Front plate for a spring case, 200 a year. The case is a box tube, 65 × 30 mm outside with 1.5 mm walls, and a central spine 8 mm thick has two M4 threads at its end, 9.5 mm above and below the middle.

Two springs, 26.4 mm outside, stand on the plate's inner face, 17.5 mm left and right of the middle. Each pushes outwards with up to 590 N. A 2 mm cord leaves the case through the right-hand spring's centre and may sway a little. Its other end hangs inside the left-hand spring on a terminal with two M3 threads, 3.5 mm above and below that spring's axis; these pull inwards with 590 N, and they set the cord's length from outside. One of our set screws, M3, should press on the terminal 4.5 mm further out to lock it.

Another part swings past close in front, so keep screw heads flush. There is 4 mm of length for the plate.

On the left, spring and cord cancel out; on the right, 590 N is left pushing outwards, 17.5 mm from the screws. That bends the plate with 10.3 N m across the line of the two M4 holes. With the countersinks, the 4 mm plate has a section modulus of about 42 mm³ there, so the stress is 10,300 / 42 = 245 MPa. Aluminium 7075 yields at about twice that; 6061 would have little margin.

The blank is laser-cut to the tube's 65 × 30 mm, then drilled, tapped and countersunk in a jig. The M4 holes and the two M3 holes for the terminal are countersunk, so their heads lie flush and can still be turned from outside. A tapped M3 hole beside them takes the locking screw.

The cord's hole is 7 mm, 2.5 mm clear all round, with a 1 mm chamfer on both faces so that a swaying cord meets no sharp edge.

The part in build123d (millimetres):

```python
"""Case nose. Its outer face is z = 0, x runs across the case. The springs stand on it."""

import itertools
import math
from build123d import *

UP = (0, 0, 1)
DOWN = (0, 0, -1)
CLEAR = {2: 2.4, 3: 3.4, 4: 4.5, 5: 5.5, 6: 6.6, 8: 9}


def pm(a, about=0):
    return about - a, about + a


def spots(x, y, z):
    """Every point of a pattern; each coordinate is one number or several."""
    return list(itertools.product(*(v if isinstance(v, (tuple, list)) else (v,) for v in (x, y, z))))


TERMINAL_SCREWS, TERMINAL_LOCK = spots(0, pm(3.5), 0), (-4.5, 0, 0)  # from the left-hand spring's axis; the terminal hangs on two screws, and a set screw presses on it to lock it
CASE = (65, 30)
CASE_WALL = 1.5
NOSE_L = 4
SPRING_Y = 17.5
TIE_Z = 9.5


def path(points, closed):
    """Lines through (x, y) or (x, y, corner radius)."""
    corners, stops = [Vector(p[0], p[1]) for p in points], []
    for k, p in enumerate(points):
        here = corners[k]
        if len(p) > 2 and p[2] > 0:
            a, b = (corners[k - 1] - here).normalized(), (corners[(k + 1) % len(points)] - here).normalized()
            half = math.radians(a.get_angle(b)) / 2
            run, rise = p[2] / math.tan(half), p[2] / math.sin(half) - p[2]
            stops.append((here + a * run, here + (a + b).normalized() * rise, here + b * run))
        else:
            stops.append((here,))
    edges = []
    for k, stop in enumerate(stops):
        if len(stop) == 3:
            edges.append(Edge.make_three_point_arc(*stop))
        after = stops[(k + 1) % len(stops)][0]
        if (closed or k < len(stops) - 1) and (after - stop[-1]).length > 1e-5:
            edges.append(Edge.make_line(stop[-1], after))
    return Wire(edges)


def outline(points, plane=Plane.XY):
    """A sketch through (x, y) or (x, y, corner radius)."""
    area = sum(a[0] * b[1] - a[1] * b[0] for a, b in zip(points, points[1:] + points[:1]))
    return plane * Face(path(points if area > 0 else points[::-1], True))


def oblong(xs, ys, r=0, plane=Plane.XY):
    return outline([(xs[0], ys[0], r), (xs[1], ys[0], r), (xs[1], ys[1], r), (xs[0], ys[1], r)], plane)


def section(points):
    """Half the section of a round piece, through (radius, z), (radius, z, chamfer) or (radius, z, 0, corner radius)."""
    out = []
    for k, p in enumerate(points):
        if len(p) == 3:
            here = Vector(p[0], p[1])
            for other in (points[k - 1], points[(k + 1) % len(points)]):
                out.append(tuple(here + (Vector(other[0], other[1]) - here).normalized() * p[2])[:2])
        else:
            out.append((p[0], p[1], *p[3:]))
    return outline(out, Plane.XZ)


def seats(way, points, shift=(0, 0, 0)):
    """Places on a face that looks along way, for holes and for what goes into them."""
    return [Plane(Vector(*p) + Vector(*shift), z_dir=way).location for p in points]


def facing(way, points, shift=(0, 0, 0)):
    return Locations(*seats(way, points, shift))


class Bore(BasePartObject):
    """A hole down from each location, with a lead-in or a counterbore (diameter, depth)."""

    def __init__(self, d, depth, lead=0, head=None):
        mouth = [(head[0] / 2, 0), (head[0] / 2, -head[1]), (d / 2, -head[1])] if head else [(d / 2 + lead, 0), (d / 2, -lead)][:2 if lead else 1]
        super().__init__(Solid.revolve(section([(0, 0), *mouth, (d / 2, -depth), (0, -depth)]), 360, Axis.Z), mode=Mode.SUBTRACT)


class Countersunk(Bore):
    def __init__(self, m, depth):
        super().__init__(CLEAR[m], depth, lead=(2.24 * m - CLEAR[m]) / 2)


TIES = spots(0, pm(TIE_Z), 0)
CORD_RUNS = spots(pm(SPRING_Y), 0, 0)

with BuildPart() as nose:
    extrude(oblong(pm(CASE[0] / 2), pm(CASE[1] / 2), CASE_WALL), NOSE_L)
    with facing(DOWN, TIES):
        Countersunk(4, NOSE_L)
    with facing(DOWN, TERMINAL_SCREWS, CORD_RUNS[0]):
        Countersunk(3, NOSE_L)
    with facing(DOWN, [TERMINAL_LOCK], CORD_RUNS[0]):
        Bore(3, NOSE_L)  # M3
    with Locations(*seats(DOWN, CORD_RUNS[1:]), *seats(UP, CORD_RUNS[1:], (0, 0, NOSE_L))):
        Bore(7, NOSE_L, 1)  # the cord runs clear of this one

result = nose.part
```
